Inside the open tail of a racing quadcopter, one part has to hold the video transmitter and the craft's XT30 battery plug, which is pushed and pulled by hand at every battery change. From the centre of the base plate's top face, it mounts on two knurled standoffs, 3.5 mm across, 7 mm either side at 43.5 mm behind; the shell around it is 19.5 mm wide inside at the plate, 16 mm high and ends at 46.5 mm, and a receiver fills the tail from 8.7 mm right to 2.3 mm left of centre, up to 39.8 mm behind. The transmitter is a bare board of 17 × 14 × 3 mm that needs air on both faces, and the plug is 5.2 mm wide, 10.2 mm high and 9.5 mm long, faces aft, has two 2.3 mm leads in front and a grip recess 0.6 mm deep and 2.6 mm long in each side, which starts 1.2 mm from the end with the leads; make 2,000 a year.

Everything here is held by squeeze, so the part is TPU, injection moulded. A bridge 7 mm high spans the standoffs, with 3.3 mm bores on their 3.5 mm knurls. Staying low leaves the space above it open as the air's way out.

The plug drops from above into a slot 4.8 mm wide between two jaws 12 mm high. Shoulders 1.5 mm thick stand in front of it and take the push; a 2.6 mm slot between them passes the leads. A key on each jaw enters the plug's grip recess and takes the pull. A thin shelf runs 4 mm out of the tail and steadies the plug's mouth.

The transmitter stands on edge beside the receiver, on a runner 1.5 mm thick. Guides overlap it by only 1.2 mm at each end, so 14.6 mm of its length is bare on both faces. Guides and jaws have chamfered lead-ins.

CAD program (build123d, mm):

```python
"""Transmitter mount. A low bridge on the rear standoffs, so that the tail stays open as the air's way out. It holds the transmitter by its two ends and the XT30 plug by its waist."""

from build123d import *

DRAFT = 1
LEAD_IN = 0.3
SQUEEZE = 0.2  # of TPU on each side of the transmitter and the plug, but across the whole diameter of a standoff
STANDOFF_D = 3.5
SLEEVE_BORE = STANDOFF_D - SQUEEZE  # TPU sleeves grip the knurl
REAR_X, REAR_Y = 7, 43.5
REAR_STANDOFFS = [(REAR_X, REAR_Y), (-REAR_X, REAR_Y)]
REAR = 46.5
MOUNT_H, MOUNT_HALF, MOUNT_CORNER_R, MOUNT_WALL, MOUNT_FRONT = 7, 9.5, 2.2, 1, 40.5
JAW_T, JAW_H, SHELF_T, SHELF_HALF, SHELF_REAR = 1.4, 12, 1.2, 9.4, 50.5
SHOULDER_T, LEAD_SLOT = 1.5, 2.6
VTX_T = 3
VTX_L = 17
VTX_X = 6
VTX_Y = 32
GUIDE_H, GUIDE_LAP, RUNNER_W, RUNNER_T = 9, 1.2, 6.8, 1.5
XT30_W = 5.2
XT30_H = 10.2
XT30_Z = 7.2
WAIST_FROM, WAIST_L, WAIST_DEPTH = 1.2, 2.6, 0.6  # the plug's grip recess, from its back
XT30_BACK = MOUNT_FRONT + SHOULDER_T
FROM_BELOW = Rot(180, 0, 0)


def mirrored(half):
    """A closed outline from its +x half."""
    return half + [(-x, *rest) for x, *rest in reversed(half) if x]


slot_half, pocket_t = XT30_W / 2 - SQUEEZE, VTX_T - 2 * SQUEEZE
key_half, key_front = slot_half - WAIST_DEPTH, XT30_BACK + WAIST_FROM
with BuildPart() as mount:
    with BuildSketch() as bridge:
        Polygon(*mirrored([(MOUNT_HALF, MOUNT_FRONT), (MOUNT_HALF, REAR)]), align=None)
        fillet(bridge.vertices(), MOUNT_CORNER_R)
    extrude(amount=MOUNT_H, taper=DRAFT / 2)
    with BuildSketch():  # jaws for the plug
        Polygon(*mirrored([(slot_half + JAW_T, MOUNT_FRONT), (slot_half + JAW_T, REAR)]), align=None)
    extrude(amount=JAW_H, taper=DRAFT / 2)
    with BuildSketch(Plane.XY.offset(MOUNT_H)) as shelf:  # the shelf looks out of the tail and steadies the plug's mouth
        Polygon(*mirrored([(SHELF_HALF, REAR_Y), (SHELF_HALF, SHELF_REAR)]), align=None)
        fillet(shelf.vertices().group_by(Axis.Y)[-1], 1)
    extrude(amount=-SHELF_T)
    for width, height in ((RUNNER_W, RUNNER_T), (VTX_T + 2 * MOUNT_WALL, GUIDE_H)):  # runner and end guides for the transmitter
        with BuildSketch():
            with Locations((VTX_X, VTX_Y + MOUNT_WALL / 2)):
                RectangleRounded(width, VTX_L + 3 * MOUNT_WALL, 1)
        extrude(amount=height, taper=DRAFT / 2)
    with BuildSketch(Plane.XY.offset(RUNNER_T)):  # both its faces lie bare between the guides
        with Locations((VTX_X, VTX_Y)):
            Rectangle(pocket_t, VTX_L)
            Rectangle(VTX_T + 3 * MOUNT_WALL, VTX_L - 2 * GUIDE_LAP)
    extrude(amount=GUIDE_H, taper=-DRAFT / 2, mode=Mode.SUBTRACT)
    with BuildSketch(Plane.XY.offset(XT30_Z - XT30_H / 2)):  # slot for the plug: its shoulders take the push, and a key in each jaw the pull
        Polygon(*mirrored([(LEAD_SLOT / 2, MOUNT_FRONT - 1), (LEAD_SLOT / 2, XT30_BACK), (slot_half, XT30_BACK), (slot_half, key_front), (key_half, key_front),
                           (key_half, key_front + WAIST_L), (slot_half, key_front + WAIST_L), (slot_half, SHELF_REAR + 1)]), align=None)
    extrude(amount=JAW_H, taper=-DRAFT / 2, mode=Mode.SUBTRACT)
    with BuildSketch(Plane.XY.offset(GUIDE_H - LEAD_IN)):  # lead-ins to the guides and the jaws
        with Locations((VTX_X, VTX_Y)):
            Rectangle(pocket_t, VTX_L)
    extrude(amount=LEAD_IN, taper=-45, mode=Mode.SUBTRACT)
    with BuildSketch(Plane.XY.offset(JAW_H - 3 * LEAD_IN)):
        Polygon(*mirrored([(key_half, XT30_BACK + 3 * LEAD_IN), (key_half, REAR + 1)]), align=None)
    extrude(amount=3 * LEAD_IN, taper=-45, mode=Mode.SUBTRACT)
    with Locations(*[Pos(x, y) * FROM_BELOW for x, y in REAR_STANDOFFS]):
        CounterSinkHole(SLEEVE_BORE / 2, SLEEVE_BORE / 2 + LEAD_IN, JAW_H, 90)

result = mount.part
```
